The motor bay of a moving skate is open below and needs a removable floor that keeps out chips and oil and acts as a skid. The opening is 236 mm wide and 412 mm long. Ribs cross it with their undersides 20 mm above the ground; measured from the bay's centre, they offer M6 threads at 50 mm to each side and at both 42 and 74 mm to each end, and the outermost rib face lies 80 mm from the centre. Motors begin 31 mm above ground, their terminal boxes 21 mm, and their leads lie on this floor. If the skate runs on to an obstacle, its own 240 kg may rest on one end edge. At least 7 mm must stay free below. Yearly need: 300.

Grounding sets the thickness. The plate sticks out 125 mm beyond the last rib, so 2,354 N at its end makes 294 N m. At 234 mm wide and 6 mm thick, the stress is 294,000/1,404 = 210 MPa, just inside the yield of S235. A 4 mm plate would reach about 470 MPa and stay bent.

Grounding also pries at the screws, so they sit 42 mm from the centre, in the threads of the inner ribs. That is 38 mm inside the outer rib's outer face, so 294 N m pulls at two of them with 7.7 kN, or 3.9 kN each. At 74 mm they would sit only 6 mm inside that face and take up to 49 kN, or 24.5 kN each, and an M6 screw breaks at about 21 kN even in class 10.9. Grounding is still to be tested. Six millimetres below the ribs puts the underside 14 mm above the ground.

The outline is 1 mm smaller than the opening all round, and its corners are cut off by 10 mm to pass the welds in the bay's corners. Four countersunk screws keep their heads inside the plate, where an obstacle cannot catch or shear them. It is a flat laser-cut blank, drilled, countersunk and powder coated.

The model, in build123d:

```python
"""Belly plate. Its underside lies on z = 0, which is 14 mm above the ground."""

from build123d import *

PLATE = 12
HALF_LENGTH = 218
BAY_END = HALF_LENGTH - PLATE
WEB_IN = 118
RIB_INNER = 42  # screws in the outer ribs would break when the plate's end grounds
BELLY = 6
BELLY_SCREW_X = 50
CLEARANCE = {3: 3.4, 4: 4.5, 5: 5.5, 6: 6.6, 8: 9, 10: 11, 12: 13.5}
SINK = {d: 2.24 * d for d in (6, 10)}  # ISO 10642


def from_below(places, z=0.0):
    """Places for holes that go up from a face which looks down."""
    return [Pos(x, y, z) * Rot(180, 0, 0) for x, y in places]


BELLY_SCREWS = [(s * BELLY_SCREW_X, t * RIB_INNER) for s in (1, -1) for t in (1, -1)]

with BuildPart() as plate:
    with BuildSketch() as outline:
        Rectangle(2 * WEB_IN - 2, 2 * BAY_END - 2)
        chamfer(outline.vertices(), 10)
    extrude(amount=BELLY)
    with Locations(*from_below(BELLY_SCREWS)):
        CounterSinkHole(CLEARANCE[6] / 2, SINK[6] / 2, counter_sink_angle=90)

result = plate.part
```
